- Holds a satellite receiver's mast upright on a drone's top plate, and lets it be removed by hand. Datum: mast axis on the plate's upper face.
- Mast: aluminium tube, 6 mm outside, 4 inside, with the receiver's cable in it. The cable's plug, just under 8 x 4.6 mm, must pass down through the plate.
- Plate: 1.5 mm thick, with a hole 10.6 mm along x by 7.2, whose edges must not chafe the cable. Two 2.9 mm tapping screws come up from below at x ±11.5.
- A thumb screw, M3 x 8, clamps the mast from -x.
- A service cover starts 19 mm away along y. Before it, 13 mm from the mast axis, stands the head of an M3 plate screw, 5.7 mm across.
- Load: 80 g at 200 mm height, 0.5 N m in a 3 g jolt.
- Sun and rain. 120 a year.

The plug's way decides the inside: a slot of 8.6 x 5.2 mm runs right through, crossing the round mast bore. Printing in PA12 makes this in one piece without cores, which suits 120 a year.

The slot gives the plug 0.3 mm a side for the print's scatter, and its corner radii are 0.5 mm. A slot of the plug's own 8 x 4.6 mm would have no play, and 1 mm corner radii in it would stand up to 0.4 mm in the way of a plug with square corners.

The mast stands in a 6.4 mm bore, 35 mm deep. Over that length 0.5 N m makes a couple of only about 14 N. It rests on a floor 5 mm above the plate, on the rims beside the slot.

The column is 13 mm across and 40 mm high. A web 4 mm thick, opposite the thumb screw, ties it to a foot of 34 x 15 mm, whose half width of 7.5 mm stays 2.6 mm clear of the plate screw's head, and so of the service cover. Pilots of 2.3 mm take the tapping screws.

A thin collar, 10.6 x 7.2 mm, reaches down through the plate and lines the hole, so the cable never touches the plate's edges. It too needs 0.3 mm a side, so the plate's designer is asked to open the hole from 10.6 x 7.2 to 11.2 x 7.8 mm, with 2.3 mm corner radii. A collar small enough for the present hole would be under 0.4 mm thick at its corners. The thumb screw runs in a threaded insert in a side boss 18 mm up, because it is undone often.

CAD program (build123d, mm):

```python
"""Mast base."""

from build123d import *

CLEAR = {2.5: 2.9, 3: 3.4, 4: 4.5, 5: 5.5}
PILOT = 2.3
INSERT_D = 4
ROOF_T = 1.5
WINDOW_FILLET = 2
MAST_D = 6
MAST_SCREW = 11.5
PLUG_WAY, WAY_CORNER, WAY_LINING = (8.6, 5.2), 0.5, 1   # 0.3 a side round the plug of the receiver's lead, which has square corners; a spigot of the mast base lines the top plate's hole
BASE_H, BASE_FLOOR, THUMB_Z = 40, 5, 18
LOW = (Align.CENTER, Align.CENTER, Align.MIN)
FLIP = Rot(180, 0, 0)


def facing(origin, way):
    """A place whose z points this way."""
    return Plane(origin=origin, z_dir=way).location


def outline(points, radii=0):
    """A polygon; radii is one radius for all its corners, or one for each."""
    radii = radii if isinstance(radii, (list, tuple)) else [radii] * len(points)
    with BuildSketch() as sketch:
        Polygon(*points, align=None)
        for (x, y), radius in zip(points, radii):
            if radius:
                fillet(sketch.vertices().sort_by_distance((x, y, 0))[0], radius)
    face = sketch.sketch.face()
    return face if face.normal_at().Z > 0 else -face


THUMB_BOSS = 9

with BuildPart() as base:
    with BuildSketch():
        SlotOverall(2 * MAST_SCREW + 11, 15)
    extrude(amount=BASE_FLOOR + 5)
    Cylinder(6.5, BASE_H, align=LOW)
    extrude(Plane.XZ * outline([(0, 1), (MAST_SCREW + 4, 1), (MAST_SCREW + 4, BASE_FLOOR + 4), (4, BASE_H - 6), (0, BASE_H - 6)]), 2, both=True)
    with Locations(facing((0, 0, THUMB_Z), (-1, 0, 0))):
        Cylinder(4.5, THUMB_BOSS, align=LOW)
    with Locations((0, 0, BASE_H)):
        CounterSinkHole(MAST_D / 2 + 0.2, MAST_D / 2 + 0.8, BASE_H - BASE_FLOOR, 90)
    with BuildSketch():
        RectangleRounded(*[size + 2 * WAY_LINING for size in PLUG_WAY], WINDOW_FILLET)
    extrude(amount=-ROOF_T)
    with BuildSketch():
        RectangleRounded(*PLUG_WAY, WAY_CORNER)
    extrude(amount=BASE_H, both=True, mode=Mode.SUBTRACT)
    with Locations(facing((-THUMB_BOSS, 0, THUMB_Z), (-1, 0, 0))):
        CounterBoreHole(CLEAR[3] / 2, INSERT_D / 2, 4, THUMB_BOSS)
    with Locations(Pos(MAST_SCREW, 0) * FLIP, Pos(-MAST_SCREW, 0) * FLIP):
        Hole(PILOT / 2, BASE_FLOOR + 3.8)

result = base.part
```
